- Outer ring of a welded refrigerator shelf for bottles and racks, 45 kg spread over it. It rests on four clips and slides out by hand.
- Datum: the shelf's centre.
- Clips: 16 mm wide ledges under both sides, 274 mm in front of the datum and 208 mm behind it. They reach about 26 mm in from wall rails whose faces are 638 mm apart.
- Four 8 mm rods run front to rear on top of the ring, at 95 and 295 mm to each side. Each end of the two middle rods brings about 72 N.
- Near the front and the rear an 8 mm cross rod, 16 mm above the ring's centreline, is welded to the same rods and takes about half of that bending.
- A stop stands 308 mm behind the datum.
- Damp, 2 to 8 °C, wiped with 70% ethanol.
- Four per refrigerator; 8,000 a year.

The front and rear bars, which span from side to side between the clips, and the side bars' rear ends, which overhang the clips, set the wire size.

- **8 mm wire in S235.** A middle rod pushes down 216 mm from the side: 72 N x 216 mm / 50.3 mm³ = 309 MPa, above the 235 MPa yield. The cross rod takes about half, which leaves some 155 MPa. The side bars bear more: with the shelf against its stop, a quarter of the load hangs 88 mm behind each rear clip, and 110 N x 88 mm / 50.3 mm³ = 192 MPa, still below yield.
- **One wire, bent to a ring and butt welded.** That needs a single weld in place of four at the corners. It lies in the middle of the rear bar, away from the hand that draws the shelf.
- **600 x 630 mm outside.** This leaves 4 mm to the rail on each side, so the shelf slides freely and cannot drop off its clips sideways. Nothing holds it in front: drawn out some 95 mm, its rear bar leaves the rear clips and drops. The shelf must be emptied before it is drawn out, and the user's instructions must say so. At the rear, 8 mm is left to the stop.
- **Corner radius 12 mm on the centreline.** The front clips reach to 282 mm and the side bars are straight up to 284 mm, so the ring lies on straight wire. Pushed back 8 mm to the stop, it still does so over 10 mm of each front clip.
- **Powder coated after the whole shelf is welded**, so that the welds are covered too.

The model, in CadQuery:

```python
"""Shelf frame."""

import cadquery as cq

SHELF_D = 600
SHELF_W = 630
FRAME_WIRE = 8
FRAME_BEND = 12

x = (SHELF_D - FRAME_WIRE) / 2
y = (SHELF_W - FRAME_WIRE) / 2

path = (
    cq.Workplane("XY", origin=(0, 0, FRAME_WIRE / 2))
    .moveTo(-x, 0)
    .lineTo(-x, y - FRAME_BEND)
    .tangentArcPoint((FRAME_BEND, FRAME_BEND))
    .lineTo(x - FRAME_BEND, y)
    .tangentArcPoint((FRAME_BEND, -FRAME_BEND))
    .lineTo(x, -y + FRAME_BEND)
    .tangentArcPoint((-FRAME_BEND, -FRAME_BEND))
    .lineTo(-x + FRAME_BEND, -y)
    .tangentArcPoint((-FRAME_BEND, FRAME_BEND))
    .lineTo(-x, -0.001 * y)
)

result = (
    cq.Workplane("ZX", origin=(-x, 0, FRAME_WIRE / 2))
    .circle(FRAME_WIRE / 2)
    .sweep(path)
)
```
